Two of these a year join the backrest of a powered wheelchair to its 10 mm aluminium seat plate, one at each side. Each backrest upright is a flat 4 mm sheet that stands on edge beside the part, with four 6.6 mm holes, 41 mm apart fore and aft and 19 mm apart in height, the lower pair 8 mm above the plate. When the rider pushes back, each upright takes 250 N at 350 mm above the plate, and inward from the upright there are 40 mm before the cushion.

The push makes 250 x 350 = 87.5 N m at the foot, and the thin upright needs a thick partner for its threads. A plain block sawn from 6061 bar, 59 x 20 x 35, gives that with only drilling and tapping.

- **Upright side:** four M6 threads right through the 20 mm. They lie 22.6 from their middle, so each takes 87,500 / (4 x 22.6) = 970 N.
- **Plate side:** two M8 threads 17 deep, from below, so nothing stands up under the rider. They are 20 and 39 from the rear edge about which the block tips, and the front one sees 87,500 x 39 / (20² + 39²) = 1,780 N.
- **Crossing holes:** the M8s stand between the two columns of M6, 11 from each, which leaves 4 mm of metal.

The block uses half of the 40 mm, and one pattern serves both sides.

The part in FreeCAD (millimetres):

```python
"""Upright block. X runs forward from the chair's wheel axle, so the block's rear edge is at x = -203; Y is 0 in the middle of its thickness, and Z runs up from the seat plate's top."""

import FreeCAD as App
import Part
from FreeCAD import Vector

COARSE = {3: 0.5, 4: 0.7, 5: 0.8, 6: 1, 8: 1.25, 10: 1.5, 12: 1.75}
BAR = 40
SPINE_Z = 465
SEAT_Z = SPINE_Z + BAR / 2
SEAT_T = 10
SEAT_TOP = SEAT_Z + SEAT_T
UPRIGHT_SCREWS = [(x, z) for x in (-194, -153) for z in (503, 522)]
BLOCK_FROM, BLOCK_TO, BLOCK_T, BLOCK_H, BLOCK_SCREWS = -203, -144, 20, 35, (-183, -164)


def tapped(d, depth):
    """A blind thread down from the origin, and the tap drill's hole under it."""
    core, floor = round(d - COARSE[d] + 0.01, 1) / 2, depth + 2.5 * COARSE[d]
    thread = Part.makeCylinder(d / 2, depth, Vector(0, 0, -depth))
    drill = Part.makeCylinder(core, floor, Vector(0, 0, -floor))
    tip = Part.makeCone(0, core, 0.6 * core, Vector(0, 0, -floor - 0.6 * core))
    return thread.multiFuse([drill, tip]).removeSplitter()


piece = Part.makeBox(BLOCK_TO - BLOCK_FROM, BLOCK_T, BLOCK_H, Vector(BLOCK_FROM, -BLOCK_T / 2, 0))

for x, z in UPRIGHT_SCREWS:
    piece = piece.cut(Part.makeCylinder(6 / 2, BLOCK_T + 2, Vector(x, -BLOCK_T / 2 - 1, z - SEAT_TOP), Vector(0, 1, 0)))

for x in BLOCK_SCREWS:
    place = App.Placement(Vector(x, 0, 0), App.Rotation(Vector(1, 0, 0), 180))
    piece = piece.cut(tapped(8, 17).transformed(place.toMatrix()))

result = piece
Part.show(result)
```
